A 57 g walking robot stands on four of these, so we need 12,000 a year. Each gives one wire leg its grip on smooth desks, and must not scratch them.

Measured up along the leg from the middle of the foot's underside: the wire's end is at 3 mm, and the wire is straight up to 9 mm, above which it may bend. It is stainless, 1 mm in diameter, and cut square. The legs lean 6° or 11° from upright, depending on where the foot is used.

One foot may carry the robot's whole weight, 0.56 N. A stalled servo can push it sideways with 1.7 N. It should go on by hand, without glue, and come off for replacement. Mould tools open in one straight line.

Natural rubber grips a smooth desk and is softer than its surface. It also lets the foot hold itself on the wire. The bore is 0.6 mm, so the 1 mm wire stretches it by 0.4 mm, and it is 6 mm deep to use all the straight wire. Its mouth opens to 1.2 mm so that the square-cut end finds its way in. Below the wire 3 mm of rubber remain, which keep the steel off the desk.

The sole is a disc 7 mm across and 2 mm thick. As the leg leans, the foot stands on the disc's rim, so the edges are rounded by 0.4 mm. The stem narrows from 3 to 2.8 mm towards the top, which helps it out of the mould. The whole piece is round, and a two-plate mould parting round the sole's rim leaves the tread clean.

The part in build123d (millimetres):

```python
"""Foot."""

from build123d import *

SOLE_D, SOLE_T, SOLE_R, STEM_D, FOOT_H = 7, 2, 0.4, 3, 9
FOOT_BORE, FOOT_BORE_DEPTH = 0.6, 6

with BuildPart() as foot:
    with BuildSketch(Plane.XZ) as half:
        Polygon((0, 0), (SOLE_D / 2, 0), (SOLE_D / 2, SOLE_T), (STEM_D / 2, SOLE_T), (STEM_D / 2 - 0.1, FOOT_H), (0, FOOT_H), align=None)
        fillet(half.vertices().filter_by(lambda v: v.X > 0), SOLE_R)
    revolve(axis=Axis.Z)
    with Locations((0, 0, FOOT_H)):
        CounterSinkHole(FOOT_BORE / 2, FOOT_BORE / 2 + 0.3, FOOT_BORE_DEPTH, 90)

result = foot.part
```
